Left wall of a switch's spring mechanism, bolted to a moulded casing. Places are y/z in mm: behind the casing's face/above the rails. The inner face lies 30 left of the mechanism's middle.

- Bearings: camshaft bush 18 at −58/68; shafts 10 at −87/146, −87/186; 8 at −87/131.5, −62/212
- Front half of the 20 mm pole shaft's bearing: 0/178
- M8 spindles: 24/94, −33/169.5, −33/19, −80/253, 153/23, 153/45
- Spigots 8: −21/300, −56.4/194.4, −25.9/106.3
- Spring pegs: 3 at −39/133; 4 at −87/59, −37/241
- Casing: M6, 46 from middle, z 127, 153, 242
- Control plate: M4, 17 from middle, y −103, z 126, 246
- Damper 14, boss 20: 25.5 from middle, z 34, boss y −62 to −44
- Outside: damper block, y −64 to −39, z 254 to 272
- Crank pin, head 10, enters at −10/152
- Button clip 12: 25 from middle, z 166, y −96 to −87
- M6 earth lead: 61 from middle, z 128.5, where the casing has a pocket for the screw's tip
- Loads: closing spring 2690 N, shared by two plates; fault, pole shaft forward, estimated 4.5 kN
- 2000 yearly

This plate has to hold the mechanism's shafts and spindles true to each other and to the casing. I laser-cut it from 4 mm S355 and bend it, without tools at 2000 a year. The holes that place something are finished in one jig after bending, so they are true to the flanges as well.

- Two flanges turn outward to the casing, two small ones inward to the control plate. The fault's thrust bends the outer flanges, which is why I chose the stronger steel; that needs a test.
- Between the outer flanges, a half-round of 20.3 mm caps the pole shaft.
- The rear tail, 47 mm high, is centred within 0.5 mm of the closing spring's line. It is pulled, hardly bent: 1345 / ((47 − 2 × 8.1) × 4) = 11 MPa at the spindle holes.
- The lower damper overlaps the plate, so it lies in a slot, whose wider mouth seats the boss.
- An 11 mm port lets the crank pin in from the side. It runs 3.6 mm into the bend of the lower outer flange, so it too is cut after bending, in the same jig.
- A notch in the front edge clears the button's clip, which reaches 1 mm past the inner face.

CAD program (FreeCAD, mm):

```python
"""Left frame plate."""

import math
import FreeCAD as App
import Part
from FreeCAD import Vector


def polar(radius, degrees):
    return radius * complex(math.cos(math.radians(degrees)), math.sin(math.radians(degrees)))


def angle(way):
    return math.degrees(math.atan2(way.imag, way.real))


def swung(place, pivot, degrees):
    return pivot + (place - pivot) * polar(1, degrees)


def meet(a, from_a, b, from_b, hand):
    """The pin of two links that start at a and b, left (1) or right (-1) of the line from a to b."""
    span = abs(b - a)
    return a + polar(from_a, angle(b - a) + hand * math.degrees(math.acos((from_a**2 + span**2 - from_b**2) / (2 * from_a * span))))


def turn(pivot, start, end):
    return angle((end - pivot) / (start - pivot))


BOTH = (-1, 1)
EARTH_U = 61
EARTH_Z = 128.5
PANEL_SCREWS, PANEL_SEAT = [(-17, z) for z in (126, 246)], -103
BUTTON_Z = 166
BUTTON_TRAVEL = 8.5
SHAFT = 178j
SHAFT_SEAT = 20.3
POLE_SWING = 55
PIN_D = 8
PIN_HEAD_D = 10
OPENING_POST = -21 + 300j
FRAME_IN, FRAME_T, FRAME_FRONT = 30, 4, -95
FRAME_OUT = FRAME_IN + FRAME_T
FRAME_FLANGES, FRAME_FLANGE_U, FRAME_SCREWS, FRAME_SCREW_U = [(120, 161), (228, 256)], 69, (127, 153, 242), 46
PIN_PORT, SPANNER_ROOM = PIN_HEAD_D + 1, 15  # a hole in each plate in line with the crank's pin; room round the dampers' nuts
POST_HOLE = 8.2
RIVET_D = 9.6
BUSH_D = 18
CAM_AXIS, LEVER_PIVOT, TRIP_PIVOT, SPRING_ANCHOR = -58 + 68j, 24 + 94j, -33 + 169.5j, 153 + 34j
SEAT_PINS = 11
SPINDLES = [LEVER_PIVOT, TRIP_PIVOT, *[SPRING_ANCHOR + s * SEAT_PINS * 1j for s in BOTH], -33 + 19j, -80 + 253j]
ANCHOR_LINK, CRANK_LINK, TOGGLE_R, CRANK = 28, 48, 8, 28
TRIP_ARM, TRIP_BOSS, TRIP_RIM, TRIP_NOSE = 38, 12.5, 46, 190
ANCHOR_SET = TRIP_PIVOT + polar(TRIP_ARM, 227)
KNEE_CLOSED = meet(ANCHOR_SET, ANCHOR_LINK, TRIP_PIVOT, TRIP_BOSS + TOGGLE_R, -1)
CRANK_CLOSED = meet(SHAFT, CRANK, KNEE_CLOSED, CRANK_LINK, 1)
CRANK_OPEN = swung(CRANK_CLOSED, SHAFT, -POLE_SWING)
NOSE = LEVER_PIVOT + polar(72.5, 151)
NOSE_R = 12
KNEE = meet(CRANK_OPEN, CRANK_LINK, LEVER_PIVOT, abs(NOSE - LEVER_PIVOT) + NOSE_R + TOGGLE_R, -1)  # tripped, it lies beyond the drive lever's nose
ANCHOR = meet(TRIP_PIVOT, TRIP_ARM, KNEE, ANCHOR_LINK, -1)
TRIP_SWING = turn(TRIP_PIVOT, ANCHOR, ANCHOR_SET)
TRIP_OVERRUN, TRIP_BUFFER_D, TRIP_BUFFER_ARM = 3, 18, 33  # flung open, the trip lever meets a buffer before its rim can leave the latch
TRIP_STOP = TRIP_PIVOT + (TRIP_BUFFER_ARM - TRIP_BUFFER_D / 2 * 1j) * polar(1, TRIP_NOSE - TRIP_SWING - TRIP_OVERRUN)
SPRING_STUD = LEVER_PIVOT + polar(62, 250)
DAMPER_STROKE = 12.5
DAMPER_U = 25.5
DAMPER_BOSS = complex(-44, SPRING_ANCHOR.imag)
DAMPER_BOSS_D = 20
DAMPER_BOSS_L = 18
PAWL_PIVOT, PAWL_EAR = CAM_AXIS + polar(50, 50), CAM_AXIS + polar(63, 50)
RELEASE_D = 10
OPEN_ARM = 54.5
RELEASE_OFFSET = 20
CLOSE_SHAFT, OPEN_SHAFT = -87 + (BUTTON_Z - RELEASE_OFFSET) * 1j, -87 + (BUTTON_Z + RELEASE_OFFSET) * 1j
OPEN_PIVOT = OPEN_SHAFT - OPEN_ARM * 1j
TOE_R = 4
OPEN_TOE = TRIP_PIVOT + (45 - (TOE_R + 0.02) * 1j) * polar(1, TRIP_NOSE)
LATCH_SWING = turn(OPEN_PIVOT, OPEN_TOE, meet(OPEN_PIVOT, abs(OPEN_TOE - OPEN_PIVOT), TRIP_PIVOT, TRIP_RIM + TOE_R + 0.02, 1))
PEG_D = 3
PAWL_SPRING_L = 27
LONG_PEG_D = 4
HOLDING_PEG = PAWL_EAR + polar(PAWL_SPRING_L, 142)
LATCH_PEG = OPEN_PIVOT + polar(18, -20)
TRIP_PEG = TRIP_PIVOT + polar(14.5, 50)
RESET_SPRING_L = 71
RESET_PEGS = [swung(LATCH_PEG, OPEN_PIVOT, LATCH_SWING), swung(TRIP_PEG, TRIP_PIVOT, -TRIP_SWING)]
RESET_POSTS = [peg + polar(RESET_SPRING_L, way) for peg, way in zip(RESET_PEGS, (-104, 105))]
FLAG_AXIS = -62 + 212j


def xy(place):
    return Vector(place.real, place.imag, 0)


def profile(*corners):
    """A face with straight sides. A corner is a place, or (place, radius)."""
    corners = [c if isinstance(c, tuple) else (c, 0) for c in corners]
    runs = []
    for k, (place, radius) in enumerate(corners):
        back, on = (corners[i % len(corners)][0] - place for i in (k - 1, k + 1))
        back, on = back / abs(back), on / abs(on)
        half = math.radians(abs(angle(on / back))) / 2
        reach = radius / math.tan(half)
        crown = place + polar(radius / math.sin(half) - radius, angle(back + on))
        runs.append((place + back * reach, crown, place + on * reach))
    return closed(runs)


def closed(runs):
    """A face from arcs (start, crown, end) and the lines between them; an arc of no length is a sharp corner."""
    edges = []
    for (start, crown, end), following in zip(runs, runs[1:] + runs[:1]):
        if abs(end - start) > 1e-6:
            edges.append(Part.Arc(xy(start), xy(crown), xy(end)).toShape())
        if abs(following[0] - end) > 1e-6:
            edges.append(Part.makeLine(xy(end), xy(following[0])))
    return Part.Face(Part.Wire(edges))


def bent(middle, thick, radius):
    """The section of a bent sheet, from the corners of its middle line and the inner radius."""
    ways = [(b - a) / abs(b - a) for a, b in zip(middle, middle[1:])]
    sides = []
    for hand in (1, -1):
        side = [middle[0] + hand * 0.5j * thick * ways[0]]
        for corner, before, after in zip(middle[1:], ways, ways[1:]):
            bend = angle(after / before)
            shift = hand * 1j * polar(thick / 2 / math.cos(math.radians(bend / 2)), angle(before + after))
            side.append((corner + shift, radius if bend * hand > 0 else radius + thick))
        sides.append(side + [middle[-1] + hand * 0.5j * thick * ways[-1]])
    return profile(*sides[0], *sides[1][::-1])


def rect(a0, a1, b0, b1, radius=0):
    return profile(*[(complex(a, b), radius) for a, b in ((a0, b0), (a1, b0), (a1, b1), (a0, b1))])


def along_x(face, start, end):
    """Extrudes a face of the side view (y, z)."""
    placed = face.copy()
    placed.Placement = App.Placement(Vector(start, 0, 0), App.Rotation(Vector(1, 1, 1), 120))
    return placed.extrude(Vector(end - start, 0, 0))


def along_z(face, start, end):
    """The same for a face of the plan (x, y)."""
    return face.translated(Vector(0, 0, start)).extrude(Vector(0, 0, end - start))


def cross_hole(place, diameter, start=-100, end=100):
    """A hole along x."""
    return Part.makeCylinder(diameter / 2, abs(end - start), Vector(start, place.real, place.imag), Vector(end - start, 0, 0))


def front_hole(x, z, diameter, start):
    """A hole along y through a flange, from its front face at y = start."""
    return Part.makeCylinder(diameter / 2, FRAME_T, Vector(x, start, z), Vector(0, 1, 0))


def countersink(place, x, way):
    """For a stud's staked end, from the face at x toward +x (1) or -x (-1)."""
    return Part.makeCone(RIVET_D / 2, RIVET_D / 2 - 1, 1, Vector(x, place.real, place.imag), Vector(way, 0, 0))


# the holes (place, diameter) of the left frame plate
cut = [(SHAFT, SHAFT_SEAT), (OPENING_POST, POST_HOLE), (TRIP_STOP, POST_HOLE)]
reamed = [(CAM_AXIS, BUSH_D), (CLOSE_SHAFT, RELEASE_D), (OPEN_SHAFT, RELEASE_D), (OPEN_PIVOT, PIN_D), (FLAG_AXIS, PIN_D)]
drilled = [(place, 8.1) for place in SPINDLES] + [(HOLDING_PEG, PEG_D)] + [(place, LONG_PEG_D) for place in RESET_POSTS]

hand = -1

u, mid, relief = hand * (FRAME_IN + FRAME_T / 2), FRAME_T / 2, -11
sill, low, high = FRAME_FLANGES[0][0] - FRAME_T, FRAME_FLANGES[0][1] + FRAME_T, FRAME_FLANGES[1][0] - FRAME_T
nut, eaves = DAMPER_BOSS.real - DAMPER_BOSS_L, DAMPER_BOSS.imag + SPANNER_ROOM
outline = profile((complex(FRAME_FRONT, eaves), 4), (complex(nut + 1, eaves), 3), (nut + 1 + 10j, 4), (165 + 10j, 6), (165 + 57j, 6), (40 + 57j, 4),
                  (complex(40, sill), 8), (complex(relief, sill), 2), (complex(relief, low), 2), complex(-0.3, low), complex(-0.3, high), (complex(relief, high), 2),
                  (relief + 311j, 6), (-42 + 311j, 6), (-66 + 270j, 10), (FRAME_FRONT + 262j, 4))
plate = along_x(outline, hand * FRAME_IN, hand * FRAME_OUT)
button = rect(FRAME_FRONT - BUTTON_TRAVEL - 2, FRAME_FRONT + BUTTON_TRAVEL + 2, BUTTON_Z - 8, BUTTON_Z + 8, 3)
plate = plate.cut(along_x(button, hand * FRAME_IN, hand * FRAME_OUT))

# a slot for the damper, and a wider mouth on whose edges its boss lies; its nut stands free in front
chord = math.sqrt(DAMPER_BOSS_D**2 / 4 - (FRAME_IN - DAMPER_U) ** 2)
openings = [(FRAME_FRONT, SPRING_STUD.real + DAMPER_STROKE, 6, 5), (FRAME_FRONT, DAMPER_BOSS.real, chord, 0.5)]
for front, back, half, radius in openings:
    opening = rect(front, back, DAMPER_BOSS.imag - half, DAMPER_BOSS.imag + half, radius)
    plate = plate.cut(along_x(opening, hand * FRAME_IN, hand * FRAME_OUT))

flanges = []
for ends in FRAME_FLANGES:
    flanges.append(along_z(bent([complex(u, relief - 1), complex(u, -mid), complex(hand * FRAME_FLANGE_U, -mid)], FRAME_T, FRAME_T), *ends))
for _, z in PANEL_SCREWS:
    flanges.append(along_z(bent([complex(u, FRAME_FRONT + 1), complex(u, PANEL_SEAT + mid), complex(hand * 11, PANEL_SEAT + mid)], FRAME_T, FRAME_T), z - 7, z + 7))
plate = plate.multiFuse(flanges).removeSplitter()

holes = [front_hole(hand * FRAME_SCREW_U, z, 6.6, -FRAME_T) for z in FRAME_SCREWS]
holes.append(front_hole(hand * EARTH_U, EARTH_Z, 6, -FRAME_T))
holes.append(cross_hole(CRANK_OPEN, PIN_PORT))
holes += [front_hole(x, z, 4, PANEL_SEAT) for x, z in PANEL_SCREWS]
holes += [cross_hole(place, diameter, hand * FRAME_IN, hand * FRAME_OUT) for place, diameter in cut + reamed + drilled + [(PAWL_PIVOT, PIN_D)]]
for hole in holes:
    plate = plate.cut(hole)
plate = plate.cut(countersink(PAWL_PIVOT, hand * FRAME_IN, hand))

result = plate.removeSplitter()
Part.show(result)
```
